We tension a conveyor's drive chain by pushing the motor's sliding plate away from the drum with an M10 × 80 hexagon screw. Design the fixed part in which that screw turns.

It sits on the outer face of a 5 mm steel side plate. The plate has two 9 mm holes, 22 mm apart along the screw and 13 mm above its line; screws enter from behind. The screw pushes on a lug that stands 32 mm out from the plate. The lug's face is 31 mm from the middle of the hole pair and moves 6 mm either way. At starting, the chain pushes back with up to 2.2 kN.

An open 16 mm spanner must swing on the screw's head next to the plate. Chain strands pass 41 mm above and below the screw's line. Indoors, with some chain oil; 300 a year.

The block is a piece of S235, 40 × 45 × 30 mm, sawn, drilled and tapped, then zinc plated. A bent bracket would need a nut welded on and would flex under 2.2 kN.

I set the screw 21 mm off the plate. The head's corners reach 9.2 mm from its axis, which leaves nearly 12 mm for the spanner's jaw, and the screw still meets the lug inside its 32 mm.

That offset tries to tip the block with 2.2 kN × 21 mm = 46 N m. Pivoting on the end of its 40 mm base, the block pulls about 1.4 kN on the more loaded M8 screw, which is light work for it.

The M10 thread runs the full 40 mm. The two M8 threads pass above it with 4 mm of steel between. At the nearest setting 5 mm remains between block and lug.

CAD program (OpenSCAD, mm):

```openscad
// Jacking block. Tapped for the chain tension screw.

$fn = 96;

ENDS = [-1, 1];
BLOCK_L = 40;
BLOCK_HIGH = 13;
SCREW_D = 10;
SCREW_DZ = -17;
BRACKET_H = 45;
BRACKET_SCREWS_DX = 11;
BRACKET_SCREW_D = 8;
BRACKET_SCREW_DZ = 13;
BRACKET_LOW = BRACKET_H + SCREW_DZ - BLOCK_HIGH;
JACK_W = 30;
JACK_DY = 21;  // an open spanner swings between the chain tension screw and the side plate
eps = 0.01;

difference() {
    translate([-BLOCK_L / 2, -JACK_W, -BRACKET_LOW])
        cube([BLOCK_L, JACK_W, BRACKET_H]);

    // chain tension screw
    translate([0, -JACK_DY, 0])
        rotate([0, 90, 0])
            cylinder(d = SCREW_D, h = BLOCK_L + 2 * eps, center = true);

    // bracket screws
    for (e = ENDS)
        translate([e * BRACKET_SCREWS_DX, eps, BRACKET_SCREW_DZ])
            rotate([90, 0, 0])
                cylinder(d = BRACKET_SCREW_D, h = JACK_W + 2 * eps);
}
```
